Rod antennas on a drone get knocked while the crew sets them up. This cap protects the plain tip of one rod.
- Rod: glass fibre, 22 mm across. Its radiating part ends 88 mm below the tip, and metal must stay at least 15 mm away from it.
- A second rod stands 38 mm to one side with a fitting 28 mm wide. In transport the fitting at the leg's top is 24 mm from this rod's axis.
- The rod travels upright in the rain, but for a lean of 7.5° that makes the side facing the leg the low side of its tip, and works level. Water must not stand on its tip.
- Knocks come from the side and the end, about 50 N.
- The cap is never removed.
- 240 a year.

The part is a sleeve with a flange, so I turn and bore it from 6061 bar and mill the flange square afterwards.

The sleeve takes 68 mm of rod in a 22.1 mm bore and is bonded on. It ends 20 mm above the radiating part. The outside is 26 mm, leaving a wall of just under 2 mm, enough for hand knocks and light at the end of a long rod.

The flange is 40 mm square and 6 mm thick, with its corners trimmed by the 52 mm round it is cut from. It stands 7 mm proud of the sleeve, so a flat surface met from the side touches it first. It clears the neighbouring rod's fitting and the one at the leg's top by 4 mm each. It also has four 3.4 mm holes at 28 mm pitch.

A 16 mm hole in the end leaves a shoulder that stops the rod. Rain entering there when the rod is upright leaves by a 3 mm drain level with the tip. The cap is bonded with this drain facing the leg, on the low side. That also turns a flat of the flange to the second rod: a corner reaches 26 mm from the axis, and that rod's fitting begins at 24 mm.

CAD program (build123d, mm):

```python
"""Flange cap. Guards the rod's plain tip, above its radiator.

z = 0 is the sleeve's open end, 68 below the rod's tip, and z points to the tip. In transport -x faces the leg; +y faces the second rod.
ROD_TO, CAP_FROM and CAP_TOP are measured along the rod from the pivot at its foot.
"""

from build123d import *

LEAD_IN = 0.5
SLIP = 0.1  # play of a tube in its socket
CLEAR = {3: 3.4, 4: 4.5, 5: 5.5, 6: 6.6}
ROD_D = 22
ROD_TO = 398
CAP_D, CAP_FROM, CAP_TOP, CAP_PLATE, CAP_PLATE_T, CAP_PLATE_D, CAP_WAY, CAP_HOLE_PITCH = 26, 330, 406, 40, 6, 52, 16, 28
CAP_DRAIN = 3


def facing(point, way):
    """A place whose z axis points along way, out of the face that a hole enters."""
    return Location(Plane(origin=point, z_dir=way))


def grid(x, y, z=0, way=(0, 0, 1), at=(0, 0)):
    return [facing((at[0] + i * x, at[1] + j * y, z), way) for i in (-1, 1) for j in (-1, 1)]


IN = (-1, 0, 0)
FLIP = Rot(180, 0, 0)


def turned(points):
    return Solid.revolve(Face(Wire.make_polygon([(r, 0, z) for r, z in points])), 360, Axis.Z)


def cut(places, points):
    with Locations(*places):
        add(turned(points), mode=Mode.SUBTRACT)


def drill(places, d, depth, above=0):
    cut(places, [(0, above), (d / 2, above), (d / 2, -depth), (0, -depth)])


def socket(places, d, depth):
    """Flat-bottomed bore with a lead-in."""
    cut(places, [(0, 0), (d / 2 + LEAD_IN, 0), (d / 2, -LEAD_IN), (d / 2, -depth), (0, -depth)])


ON_FLOOR = (Align.CENTER, Align.CENTER, Align.MIN)
CAP_L, CAP_DEPTH = CAP_TOP - CAP_FROM, ROD_TO - CAP_FROM
CAP_HOLES = grid(CAP_HOLE_PITCH / 2, CAP_HOLE_PITCH / 2, CAP_L)
CAP_DRAIN_HOLE = facing((-CAP_D / 2, 0, CAP_DEPTH), IN)


def cap_plate():
    with BuildSketch() as plate:
        Rectangle(CAP_PLATE, CAP_PLATE)
        Circle(CAP_PLATE_D / 2, mode=Mode.INTERSECT)
    return plate.sketch


with BuildPart() as cap:
    Cylinder(CAP_D / 2, CAP_L, align=ON_FLOOR)
    extrude(Pos(0, 0, CAP_L) * cap_plate(), -CAP_PLATE_T)
    socket([FLIP], ROD_D + SLIP, CAP_DEPTH)
    drill([FLIP], CAP_WAY, CAP_L)
    drill(CAP_HOLES, CLEAR[3], CAP_PLATE_T)
    drill([CAP_DRAIN_HOLE], CAP_DRAIN, CAP_D / 2)

result = cap.part
```
